A hydraulic rod seal drops into an open groove in the end of a cylinder's gland. Something must close that groove, steady the rod and keep dirt out.

1. Rod: ground and chromed, 9.48 mm, sliding under side load.
2. Gland: a threaded socket, M18 × 0.5, 7.8 mm deep from the gland's outer face. Its lowest 2.15 mm is a relief without thread. The seal's groove, 14.4 mm in diameter, opens in the socket's floor.
3. The groove must be closed by metal-to-metal contact at the floor.
4. Wiper: metal-cased, a press fit in a 13 mm seat, 2.8 mm high, at the outer end.
5. Pressure behind the seal reaches 21 MPa.
6. With the rod fully in, its end fitting comes within 3.8 mm of the gland's outer face.
7. Seals are changed in service, so it must unscrew with a spanner. Ten a year.

Phosphor bronze runs well on a chromed rod, so the retainer is itself the guide and needs no bush. Bore, wiper seat and thread are cut in one chucking, with the flange outward and the thread behind it, which keeps them true to each other. After parting off, the nose is faced on a mandrel and the flats are milled.

The threaded neck is 8.0 mm long in a 7.8 mm socket. Its nose therefore lands on the floor first, and the flange stays 0.2 mm clear. With a 2.8 mm flange the part stands 3.0 mm proud, inside the 3.8 mm allowed.

The pressure acts on the ring between 14.4 and 9.5 mm: 92 mm² × 21 MPa = 1.9 kN. About 3.7 mm of thread is engaged, so its shear is near 18 MPa.

The bore is 9.52 mm, for 0.04 mm of play, and guides the rod over 8 mm. Above it is the 13 mm wiper seat. The 22 mm flange has two flats, 19 mm across, for the spanner.

CAD program (FreeCAD, mm):

```python
"""Seal retainer."""

import FreeCAD as App
import Part
from FreeCAD import Vector

LEAD = 0.4
ROD = 9.52  # the rods are 3/8 inch
SEAL_W = 2.15  # static 1.5 mm rings of NBR 90, squeezed 20%
WIPER_D, WIPER_H = 13, 2.8
RETAINER, RETAINER_THREAD, RETAINER_D, RETAINER_FLANGE, RETAINER_FLATS = 10.8, 18, 22, 2.8, 19


def half_section(outside, inside):
    """The section of a turned piece from (diameter, z), both lists rising along z."""
    points = [Vector(0, d / 2, z) for d, z in outside + inside[::-1]]
    return Part.Face(Part.makePolygon(points + points[:1]))


def rod_guide(foot, top):
    """A bore that ends in the wiper's seat."""
    return [(ROD, foot), (ROD, top - WIPER_H), (WIPER_D, top - WIPER_H), (WIPER_D, top)]


def retainer_profile():
    """Its nose closes the rod seal's groove; it guides the rod and holds the wiper."""
    d, neck = RETAINER_THREAD, RETAINER - RETAINER_FLANGE
    spigot = [(d - 1.2, 0), (d, 0.6), (d, neck - SEAL_W), (d - 0.8, neck - SEAL_W), (d - 0.8, neck)]
    flange = [(RETAINER_D, neck), (RETAINER_D, RETAINER - LEAD), (RETAINER_D - 2 * LEAD, RETAINER)]
    return spigot + flange, rod_guide(0, RETAINER)


def flats(across, z0, z1):
    """The room between two flats."""
    return Part.makeBox(30, across, z1 - z0, Vector(-15, -across / 2, z0))


retainer = half_section(*retainer_profile()).revolve(Vector(0, 0, 0), Vector(0, 0, 1), 360)
retainer = retainer.common(flats(RETAINER_FLATS, -1, RETAINER + 1))

result = retainer
Part.show(result)
```
